A high-voltage supply rides on a robot's deck inside a rectangular tube. This part closes one end of the tube, lets two cables in and holds that end down.

Datum: the tube's axis at its end face; x points outward, z up.

- The tube is 80 mm wide and 100 mm high outside, 76 × 96 mm inside, and rests on the deck at z = -50.
- The deck is 5 mm thick, with M5 threads at x = 11, y = ±34, reached from above.
- An M12 cable gland sits at y = -15 and an M20 one at y = 13, both at z = -24. Their inside nuts are 17 and 26 mm across flats.
- Tube and contents weigh 3 kg. In 3 g shocks this end takes 44 N upward or sideways, and 88 N lengthwise, when the tube pushes on one cap alone.
- IP54, sun and dust.
- Make two a year.

Closing, sealing cables and holding down are three jobs, and one printed piece does them all. At two a year PA12 needs no mould.

A 3 mm wall covers the tube's end. Behind it a hollow spigot, 12 mm long with 2 mm walls, enters the tube with 0.4 mm of play on each side. The spigot locates the cap, so the tube needs no end screws. It also leaves the middle free for the gland nuts. Its play would let in dust and splashes, so the cap is bedded in sealant all round the tube's end.

Outside, a 5 mm foot reaches 18 mm over the deck and takes the two M5 screws. They stand at the sides, where a key passes the M20 gland. The gland holes are 12.4 and 20.4 mm.

If the foot alone held the lengthwise shock, the wall would bend with 88 N × 45 mm = 4 Nm. Over 80 × 3 mm that is 33 MPa, and printed PA12 breaks at about 45 MPa, so it holds. The tube's lower edge also bears straight on the foot, which spares the wall.

The part in CadQuery (millimetres):

```python
"""Gland cap."""

import cadquery as cq

THIN = 2
MEDIUM = 3
CLEAR = {2: 2.4, 3: 3.4, 4: 4.5, 5: 5.5, 6: 6.6, 8: 9, 16: 16.3, 22: 22.3}
PRINT_PLAY = 0.4
SUPPLY_BOX = (80, 100)
CAP_FOOT = 5
SIDES = (-1, 1)

CAP_SCREWS = [(11, s * 34) for s in SIDES]
CAP_GLANDS = {12: (-15, -24), 20: (13, -24)}  # by thread


def supply_cap():
    """An end wall with a spigot for the tube, and a foot for the deck."""
    width, height = SUPPLY_BOX
    inset = THIN + PRINT_PLAY
    wall = cq.Workplane("YZ").rect(width, height).extrude(MEDIUM)
    spigot = (
        cq.Workplane("YZ")
        .rect(width - 2 * inset, height - 2 * inset)
        .rect(width - 2 * (inset + 2), height - 2 * (inset + 2))
        .extrude(-12)
    )
    foot = cq.Workplane("XY", origin=(0, 0, -height / 2)).box(
        18, width, CAP_FOOT, centered=(False, True, False)
    )
    return (
        wall.union(spigot)
        .union(foot)
        .copyWorkplane(cq.Workplane("XY", origin=(0, 0, CAP_FOOT - height / 2)))
        .pushPoints(CAP_SCREWS)
        .hole(CLEAR[5], CAP_FOOT)
    )


cap = supply_cap()
for d, place in CAP_GLANDS.items():
    cap = (
        cap.copyWorkplane(cq.Workplane("YZ", origin=(MEDIUM, 0, 0)))
        .pushPoints([place])
        .hole(d + PRINT_PLAY, MEDIUM)
    )

result = cap
```
